A long battery slides and turns inside a glider's hull. End covers hold it; between them it needs two more supports, so that it can't sag against the hull. Design that support.

Looking along the hull, from its axis: a 20 mm shaft runs on the axis itself. Round it lie twelve columns of cells, 33.4 mm across, in thin sleeves. Eight stand at radius 68, every 30° from 165° through the bottom to 15°; four at radius 34, at 180, 240, 300 and 0°. M5 rods pass at radius 81, at 0, 180, 240 and 300°. The hull's bore is 181.9 mm. A flat bridge lies on top at height 22; one M4 screw comes down through it, reaching 9.2 mm below its underside, 10 to starboard. Above the bridge's level, between 40 mm either side, other things move.

Each support takes about 15 N, in any direction, as the battery turns 80° each way. It must not short the cells if a sleeve wears. Dry air, 60 a year.

The support touches cell sleeves, so it has to insulate; it may also brush the hull, so it should slide. Acetal does both. The shape is flat, and I laser-cut it from 8 mm sheet and then drill and tap one hole.

The outside is 179 mm across, 1.45 mm inside the bore all round, so a sagging battery would land on plastic. The top is flat at height 22 between 40 mm either side. Beyond that it rises to 39 over the two highest cells.

Inside, one opening follows the group of cells with 0.3 mm of play. That leaves a rim of 4.5 mm outside the cells, notched for the four rods. It is thin, but 15 N is little, and the cells fill the opening and keep it in shape.

At the bridge's screw the top bar is 10 mm high, which gives the M4 screw all its 9.2 mm of thread. The screw fixes the support along the battery.

CAD program (OpenSCAD, mm):

```openscad
// Pack frame.

$fn = 240;

HULL_R = 100;
CELL_R = 16.7;
CELL_PITCH = 34;
PACK_R = 89.5;
PACK_TOP = 22;
FRAME_T = 8;
PACK_HORN = [[40, PACK_TOP], [54, 39]];  // where the pack's outline rises round its highest cells
PACK_ROD_R = 81;
SCREW_AT = [-18, 58];
BRIDGE_SCREW = 8;
eps = 0.01;

function polar(r, angle) = [r * cos(angle), r * sin(angle)];

// The points, then their mirror images in reverse order.
function both_sides(points) = concat(
    points,
    [for (i = [len(points) - 1 : -1 : 0]) [-points[i][0], points[i][1]]]
);

ROD_ANGLES = [0, 180, 240, 300];
PACK_CELLS = concat(
    [for (a = [165 : 30 : 375]) polar(2 * CELL_PITCH, a)],
    [for (a = [360 : -60 : 180]) polar(CELL_PITCH, a)]
);

module round_corners(r) {
    offset(r = -r) offset(delta = r)      // inner corners
        offset(r = r) offset(delta = -r)  // outer corners
            children();
}

module pack_outline() {
    edge = concat(PACK_HORN, [[HULL_R, PACK_HORN[1][1]], [HULL_R, HULL_R]]);
    round_corners(8)
        difference() {
            circle(PACK_R);
            polygon(both_sides(edge));
        }
}

module opening() {
    brow = [for (p = PACK_HORN) [p[0] + 2, p[1] - 5]];
    difference() {
        union() {
            offset(r = CELL_R + 0.3) polygon(PACK_CELLS);
            square([2 * CELL_PITCH, PACK_TOP + 2], center = true);
            translate([-CELL_PITCH, -CELL_PITCH])
                square([2 * CELL_PITCH, CELL_PITCH]);
            for (a = ROD_ANGLES)
                translate(polar(PACK_ROD_R, a)) circle(3);
        }
        polygon(both_sides(brow));
    }
}

difference() {
    linear_extrude(FRAME_T) pack_outline();
    translate([0, 0, -eps])
        linear_extrude(FRAME_T + 2 * eps) opening();
    translate([SCREW_AT[0] + BRIDGE_SCREW, PACK_TOP + eps, FRAME_T / 2])
        rotate([90, 0, 0])
            cylinder(d = 4, h = PACK_TOP + eps);
}
```
